A toy drone's receiver board needs an aerial for 2.4 GHz, to reach a hand set 50 m away.
Datum: the underside of the board at the aerial's hole, x toward the nose, mm.
- Board 0.8 thick, hole 0.7, soldered; up to 1 may stand out underneath.
- Plastic roof at least 9 above the datum, from the hole to 30 along x.
- A V-shaped rib in the roof, at x 21.2 and 2.6 wide at its mouth, comes down over the wire when the cover goes on. It should find the wire with its axis 8.0 up, and presses it down by 0.4.
- The rotors shake the board at 380 to 500 Hz.
- It must stand by itself until the cover is on.
- 100,000 a year.

A quarter wave at 2.4 GHz is about 31 mm, which is more than the roof allows upright. So the wire rises 8 mm and then runs 23 mm toward the nose, with one bend of 2 mm radius; with the 0.8 mm tail under the board, its length along the curve is 30.9 mm.

Copper solders directly and conducts well. At 0.6 mm diameter it goes through the 0.7 mm hole, stands by itself, and still yields to the rib: 0.4 mm at 21 mm out takes less than 0.1 N (3EI/L³), which the solder joint hardly feels.

That contact is needed. Left free, the 23 mm run would resonate somewhere below 570 Hz, within reach of the rotors. The run goes 1.8 mm past the rib, so the V can't miss its end.

A tail of 0.8 mm below the board carries the solder. The piece is cut to length and bent once, with no further work. But nothing on it sets its height or heading: in the 0.7 mm hole it can lean by nearly 7°, which is 2.5 mm at the rib, and the rib presses by only 0.4 mm. So it is soldered in a jig. The board lies in it upside down, and the wire in a slot 0.8 mm wide, where a clip keeps the run on the floor, 7.5 mm below the board's upper face. That sets the axis 7.5 - 0.3 + 0.8 = 8.0 mm up. The board's thickness (±0.1 mm) and the slot's depth (±0.05 mm) shift it by at most 0.15 mm, so the rib still presses by 0.25 mm or more. To either side the slot leaves the run 0.1 mm, and the V takes 1 mm. The model below has only the aerial; the jig is a tool, and the rib belongs to the roof.

CAD program (CadQuery, mm):

```python
"""Aerial."""

import cadquery as cq

AERIAL_D = 0.6
AERIAL_TAIL = 0.8
AERIAL_RISE = 8.0  # over the board's underside; the soldering jig holds the run there
AERIAL_RUN = 23.0
AERIAL_BEND_R = 2.0

path = (
    cq.Workplane("XZ")
    .moveTo(0, -AERIAL_TAIL)
    .lineTo(0, AERIAL_RISE - AERIAL_BEND_R)
    .tangentArcPoint((AERIAL_BEND_R, AERIAL_RISE), relative=False)
    .lineTo(AERIAL_RUN, AERIAL_RISE)
)

aerial = (
    cq.Workplane("XY", origin=(0, 0, -AERIAL_TAIL))
    .circle(AERIAL_D / 2)
    .sweep(path)
)

result = aerial
```
